Ten clear lamps decorate each toy car, and each needs something to fix it to the face of a beam or panel. That makes 500,000 a year.

Start from the beam's face. Behind it is a hole of 4.85 mm, with a 6.2 mm counterbore in the first 0.8 mm. The hole opens out again 7 mm behind the face and ends at 7.8 mm. The next piece of the kit may start at 8 mm, and the fixing must stay clear of it. In front is the lamp, a round cap with a bore of 4.76 mm, 2 mm deep. Its rim should rest against the face.

The child pushes the fixing into the beam and then the lamp onto it, with up to 20 N of thumb force, and can take both off again. The lamps aren't lit, so no wires pass.

One side must snap into a hole and the other must hold a cap, so I mould both as one acetal piece.

In front stands a stud, 4.8 mm in diameter and 1.7 mm high. It is 0.04 mm over the lamp's bore, a light press. It ends 0.3 mm short of the bore's floor, so the lamp's rim meets the beam first. A 3 mm bore runs right through and leaves the stud a 0.9 mm wall that can give.

Behind it, a 6 mm collar fills the counterbore and takes the thumb's push: 20 N on about 9 mm² is 2.2 MPa. The shank is a slit tube of 4.93 mm with a 5.5 mm lip, which springs open where the hole widens. The ramp behind the lip lets it out again. With the collar home, the tip is 7.9 mm in, 0.1 mm short of the next piece.

The piece lies in the parting. The mould halves form the slits, and slides the bore.

The model, in FreeCAD:

```python
"""Stud pin."""

import math
import FreeCAD as App
import Part
from FreeCAD import Vector

PITCH = 8
GAP = 0.1  # every piece ends this far inside its grid cell
HOLE_D = 4.85  # at its waist; the draft opens it to 4.9
COUNTERBORE_DEPTH = 0.8
PIN_D, PIN_BORE, COLLAR_D = 4.93, 3, 6  # a friction pin: its slit tube is a little over the hole's waist
LIP_D, LIP_LENGTH, LIP_RAMP, LIP_LAND, LIP_TIP_D = 5.5, 0.75, 0.3, 0.05, 4.8
SLIT_WIDTH, SLIT_DEPTH = 1.2, 6.5
RELIEF_WIDTH, RELIEF_FROM, RELIEF_R = 2.4, 1.5, 0.6  # the slit widens behind the lip, so that a prong goes in and out with 11 to 15 N
STUD_D = 4.8
STUD_HEIGHT = 1.7
DRAFT = 0.6
SLOPE = math.tan(math.radians(DRAFT))
OVER = 0.3  # cutters run this far past a face
X = Vector(1, 0, 0)


def prong(count, start=0.0):
    """One end of a friction pin, from its collar at x = start: a slit tube with a lip that snaps into the far counterbore, and pulls out again."""
    end, r, crest = count * PITCH - GAP, PIN_D / 2, (LIP_D + GAP) / 2
    lip = end - LIP_LENGTH
    points = [(start, 0), (end, 0), (end, LIP_TIP_D / 2), (lip + LIP_RAMP + LIP_LAND, crest), (lip + LIP_RAMP, crest), (lip, r),
              (COUNTERBORE_DEPTH, r), (COUNTERBORE_DEPTH, COLLAR_D / 2), (start, COLLAR_D / 2), (start, 0)]
    profile = Part.Face(Part.makePolygon([Vector(x, y, 0) for x, y in points]))
    body = profile.revolve(Vector(0, 0, 0), X, 360)

    slit = Part.makeBox(SLIT_DEPTH, SLIT_WIDTH, PITCH, Vector(end - SLIT_DEPTH / 2, -SLIT_WIDTH / 2, -PITCH / 2))

    relief = Part.makeBox(SLIT_DEPTH - RELIEF_FROM, RELIEF_WIDTH, PITCH,
                          Vector(end - SLIT_DEPTH, -RELIEF_WIDTH / 2, -PITCH / 2))
    relief = relief.makeFillet(RELIEF_R, [e for e in relief.Edges if e.BoundBox.ZLength > PITCH / 2])

    # each lip is a crescent, so that the squeezed end is as round as the hole
    slot_r = HOLE_D / 2
    c = LIP_D / 2 - slot_r
    slot = Part.Wire([
        Part.LineSegment(Vector(lip, -c, -slot_r), Vector(lip, c, -slot_r)).toShape(),
        Part.Arc(Vector(lip, c, -slot_r), Vector(lip, c + slot_r, 0), Vector(lip, c, slot_r)).toShape(),
        Part.LineSegment(Vector(lip, c, slot_r), Vector(lip, -c, slot_r)).toShape(),
        Part.Arc(Vector(lip, -c, slot_r), Vector(lip, -c - slot_r, 0), Vector(lip, -c, -slot_r)).toShape(),
    ])
    keep = Part.Face(slot).extrude(X * (2 * LIP_LENGTH))
    trim = Part.makeCylinder(COLLAR_D, 2 * LIP_LENGTH, Vector(lip, 0, 0), X).cut(keep)

    return body.cut(slit).cut(relief).cut(trim).removeSplitter()


def pin_bore(x0, x1):
    """The core of a pin, from x0 out through its end at x1."""
    length = abs(x1 - x0)
    near = (PIN_BORE - length * SLOPE) / 2
    return Part.makeCone(near, near + (length + OVER) * SLOPE, length + OVER, Vector(x0, 0, 0), Vector(x1 - x0, 0, 0))


stud = Part.makeCylinder(STUD_D / 2, STUD_HEIGHT, Vector(0, 0, 0), Vector(-1, 0, 0))
result = prong(1).fuse(stud).removeSplitter()
for core in [(0, PITCH), (0, -STUD_HEIGHT)]:
    result = result.cut(pin_bore(*core))
result = result.removeSplitter()
Part.show(result)
```
